This pawl turns the ratchet plate of an indexing head by 90 degrees a stroke, then locks it without play against a fixed pin.

Positions are from the spindle axis, seen from the rear when locked (right, up):
- Pivot pin: 12 mm, at (34.5, -51), on a carrier that pushes upward with 1,600 N.
- Ratchet plate: 36 mm radius, from 1 to 13 mm behind the carrier. The notch's driving flank runs from (36, -0.02) to (31, -0.37), its ramp from (31, -2.5) to (36, -11.2).
- Stop pin: 10 mm, at (54, -16). It must press the pawl into the notch.
- Spring: 6 mm outside, pushing left at height -38, its pawl end at 47.5 right.
- A brake band can come within 13 mm of the carrier.
- On the return the pawl must climb out over the ramp.
- One million indexes; 300 a year.

Locking without play means touching three things at once: flank, ramp and stop pin. The tooth therefore copies both sides of the notch. Its back slopes at 20 degrees, so the stop pin wedges it inward as the carrier pushes up.

The driving flank leans only 4 degrees, little enough for friction to hold the tooth in under load. On the return the 30 degree ramp lifts it out. The pivot lies almost straight below the flank, so the thrust hardly tips the pawl.

The body bends round the plate's rim, with a 9 mm radius in the throat. It is at least 10 mm wide there. With the thrust on the middle of the flank, it bends to 1,600 x 8 / (11.5 x 10² / 6) = 67 MPa. The eye has 4 mm of wall round the 12 mm bore, and 3.8 mm where the straight edge from the throat runs into it.

At 11.5 mm thick it passes under the brake band. A pocket 4 mm deep in the back holds the spring. The outline is milled in O1 tool steel, then hardened and ground, as the tooth and back slide at every index.

CAD program (CadQuery, mm):

```python
"""Drive pawl. The origin is on the pivot's axis, at the face toward the carrier; x is right, y up and z to the rear."""

from math import cos, radians, sin, sqrt, tan
import cadquery as cq

PLAY = 0.04
PLATE_R = 36
TIP_R, LAND, RAMP, FLANK = 31, 2.5, 30, 4  # teeth seat on ramp and flank, without play
PIVOT = (34.5, -51)
PIVOT_D = 12
PAWL_R = 10
PAWL_BACK = 17
PAWL_THROAT = 9
PAWL_T = 11.5  # it swings clear under the floating brake band and its spring
POST = (62, -38)
POCKET_D = 6.5
POCKET = 4
STOP = (54, -16)
STOP_D = 10
STOP_ANGLE = 20


def polar(r, angle):
    return r * cos(radians(angle)), r * sin(radians(angle))


def ramp(u):
    """The point of a notch's ramp at that distance out."""
    return u, -LAND - (u - TIP_R) / tan(radians(RAMP))


def steep(u):
    """The point of a notch's self-locking flank at that distance out."""
    return u, (u - PLATE_R) * tan(radians(FLANK)) - PLAY / 2


def slant(v):
    """The point of the drive pawl's back at that height."""
    return STOP[0] - STOP_D / 2 / cos(radians(STOP_ANGLE)) - (v - STOP[1]) * tan(radians(STOP_ANGLE)), v


TOOTH = [steep(PLATE_R), steep(TIP_R), ramp(TIP_R)]
PAWL_NOSE = [slant((slant(0)[0] - PIVOT[0] - PAWL_BACK) / tan(radians(STOP_ANGLE))), slant(-PLAY / 2), *TOOTH, ramp(PLATE_R + 2.5)]
PAWL = [polar(PAWL_R, -45), (PAWL_BACK, PAWL_BACK - PAWL_R * sqrt(2)), *[(u - PIVOT[0], v - PIVOT[1]) for u, v in PAWL_NOSE], polar(PAWL_R, 170)]


pocket = (
    cq.Workplane("YZ", origin=(PAWL_BACK, 0, 0))
    .center(POST[1] - PIVOT[1], PAWL_T / 2)
    .circle(POCKET_D / 2)
    .extrude(-POCKET)
)

pawl = (
    cq.Workplane("XY")
    .polyline(PAWL)
    .threePointArc((0, -PAWL_R), PAWL[0])
    .close()
    .moveTo(0, 0)
    .circle(PIVOT_D / 2)
    .extrude(PAWL_T)
    .edges("|Z")
    .edges(cq.selectors.NearestToPointSelector((*PAWL[-2], PAWL_T / 2)))
    .fillet(PAWL_THROAT)
    .cut(pocket)
)

result = pawl
```
